What does a ratchet's pawl turn on? In this brake tool, on a fixed pin between two steel cheeks, and that pin is the part to design.

- The cheeks are 3 mm thick, with 4.7 mm holes. At the pin they must stay 4.5 mm apart, as they do further along the handle.
- The pawl is 4 mm thick with a ground hole of 6 mm. It rocks 12 degrees to each side and must never be pinched.
- At a full pull the pawl presses on the pin with 1.7 kN, square to its axis.
- The pin is permanent and is fitted when the cheeks are closed over the ratchet.
- Thumbs work right beside its ends.
- Grease at assembly, then dust and damp. One per tool, 20,000 a year.

Setting an ordinary rivet would draw the cheeks together and clamp the pawl. So this one has a shoulder in the middle, 5.8 mm across and 4.5 mm long. The cheeks seat on its ends, the 4 mm pawl keeps 0.5 mm of side play, and its 6 mm hole has 0.2 mm of play.

The 4.5 mm ends pass through the cheeks. In shear they see 1700 / (2 x 15.9) = 53 MPa, and the pawl bears on the shoulder with 1700 / (5.8 x 4) = 73 MPa. Cold-heading steel C10C takes both, and is soft enough to rivet.

Each end is a dome 6.5 mm across and 2.2 mm high, with a rounded rim for the thumb's sake. The pin is headed from wire and nickel plated. An orbital riveter domes both ends, so the shoulder keeps its size. That sets the size of the domes: each takes under 4 mm of the 4.5 mm end. A dome 9 mm across and 3.5 mm high would take about 9 mm, twice the end's diameter, which would bend over instead of spreading.

The model, in CadQuery:

```python
"""Pawl rivet."""

import math

import cadquery as cq

SIDE_T = 3
BAR_T = 4.5
STACK = BAR_T + 2 * SIDE_T
RIVET_D = 4.5
RIVET_HEAD, PIVOT_HEAD, RIVET_TAIL = (8, 3, 0.5), (6.5, 2.2, 1), (6.5, 2.2, 1)  # domes: across, high, height of the rim
RIM_R = 0.3  # of headed rims
SHOULDER_D = 5.8


def make_handle_rivet(head=RIVET_HEAD):
    """As set: a dome at each end, both formed in riveting."""
    rivet = cq.Workplane("XY").circle(RIVET_D / 2).extrude(STACK / 2, both=True)
    for side, (across, high, rim) in (-1, head), (1, RIVET_TAIL):
        seat, brim, crown = [side * (STACK / 2 + z) for z in (0, rim, high)]
        rise = high - rim
        dome_r = ((across / 2) ** 2 + rise**2) / (2 * rise)
        half = math.atan2(rise, across / 2)  # half the angle from crown to brim
        middle = (dome_r * math.sin(half), crown - side * dome_r * (1 - math.cos(half)))
        dome = (
            cq.Workplane("XZ")
            .moveTo(0, crown)
            .threePointArc(middle, (across / 2, brim))
            .lineTo(across / 2, seat)
            .lineTo(0, seat)
            .close()
            .revolve(360, (0, 0, 0), (0, 1, 0))
            .edges(cq.selectors.RadiusNthSelector(0))  # both edges of the rim
            .fillet(RIM_R)
        )
        rivet = rivet.union(dome)
    return rivet


# the shoulder keeps the side plates off pawl and wheel
shoulder = cq.Workplane("XY").circle(SHOULDER_D / 2).extrude(BAR_T / 2, both=True)

result = make_handle_rivet(PIVOT_HEAD).union(shoulder)
```
